Where the lead leaves a small servo it gets bent and tugged, and the solder joints inside must not feel it. This part sits in the wall and grips the lead. Take x = 0 at the wall's outer face, outward positive.

- Lead: three cores of 1.3 mm, side by side, threaded through before soldering.
- Opening: 6.2 mm wide and 2.6 high, from x -2.5 to 0. The lower cover forms its floor and sides; the case closes the top when the screws are tightened: its end wall over the outer 1.1 mm, and behind that two ribs, 0.9 mm wide and 2.2 mm apart between centres, with room beside them for the rubber to bulge.
- It may not be pulled out or pushed in.
- The servo is swung, lead end first, through a 41 x 21 mm cut-out in a 2 mm plate, so what stands outside must be short, low and able to give way.
- Grease may reach it from inside.
- 50,000 a year.

Something that grips, yields and lets the cable bend is a job for rubber, and NBR stands the grease. It is moulded, with a side core for the bore.

The neck is 6.4 x 2.8 mm, 0.2 over the opening each way, and the bore is 3.7 x 1.1 mm, 0.2 under the lead. When the case closes, the rubber above and below the cores goes from 1.7 to 1.3 mm, about a quarter. Two ribs in the bore, 0.15 mm high, bite into the insulation where the neck is squeezed.

A flange inside, 7.2 x 3.6 mm, stops it being pulled out. Outside, the nose is wider than the opening and stops it going in. The nose is hardly higher than the neck, only 3.5 mm long and tapered, so it can pass the plate and still guides the first bend of the lead.

CAD program (build123d, mm):

```python
"""Grommet. As moulded, before the case squeezes it on to the three cores. Its flange lies against the saddle; its nose is barely higher than its neck, and lies against the end wall at the sides."""

from build123d import *

PLAY = 0.05  # neck longer than its opening; nose higher than the neck, above and below
CORE_D = 1.3
GROMMET_NECK_W, GROMMET_NECK_H, GROMMET_NECK_L, GROMMET_NECK_R = 6.2, 2.6, 2.5, 0.3  # clamped between a saddle of the bottom cover and the middle case
GROMMET_FLANGE, GROMMET_FLANGE_T, GROMMET_NOSE_L, GROMMET_TAPER = 0.5, 0.8, 3.5, 4
GROMMET_SQUEEZE, GROMMET_GRIP = 0.2, 0.2  # neck over its notch, bore under the lead: the rubber is squeezed by a quarter
PINCH_H, PINCH_W, PINCH_X = 0.15, 0.6, (-0.6, -1.9)  # two ribs round the bore bite into the lead's insulation


def grommet_bore(length):
    """The way for the lead, length to each side of the root of the grommet's nose."""
    wide, high = 3 * CORE_D - GROMMET_GRIP, CORE_D - GROMMET_GRIP
    with BuildPart() as bore:
        with BuildSketch(Plane.YZ):
            SlotOverall(wide, high)
        extrude(amount=length, both=True)
        for x in PINCH_X:
            with BuildSketch(Plane.YZ.offset(x)):
                SlotOverall(wide, high)
                SlotOverall(wide - 2 * PINCH_H, high - 2 * PINCH_H, mode=Mode.SUBTRACT)
            extrude(amount=PINCH_W / 2, both=True, mode=Mode.SUBTRACT)
    return bore.part


wide, high = GROMMET_NECK_W + 2 * GROMMET_FLANGE, GROMMET_NECK_H + GROMMET_SQUEEZE
with BuildPart() as grommet:
    with BuildSketch(Plane.YZ):
        RectangleRounded(wide, high + 2 * PLAY, GROMMET_FLANGE + GROMMET_NECK_R)
    extrude(amount=GROMMET_NOSE_L, taper=GROMMET_TAPER)
    with BuildSketch(Plane.YZ):
        RectangleRounded(GROMMET_NECK_W + GROMMET_SQUEEZE, high, GROMMET_NECK_R + GROMMET_SQUEEZE / 2)
    extrude(amount=-GROMMET_NECK_L - PLAY)
    with BuildSketch(Plane.YZ.offset(-GROMMET_NECK_L - PLAY)):
        RectangleRounded(wide, GROMMET_NECK_H + 2 * GROMMET_FLANGE, 2 * GROMMET_FLANGE)
    extrude(amount=-GROMMET_FLANGE_T)
    add(grommet_bore(GROMMET_NOSE_L), mode=Mode.SUBTRACT)

result = grommet.part
```
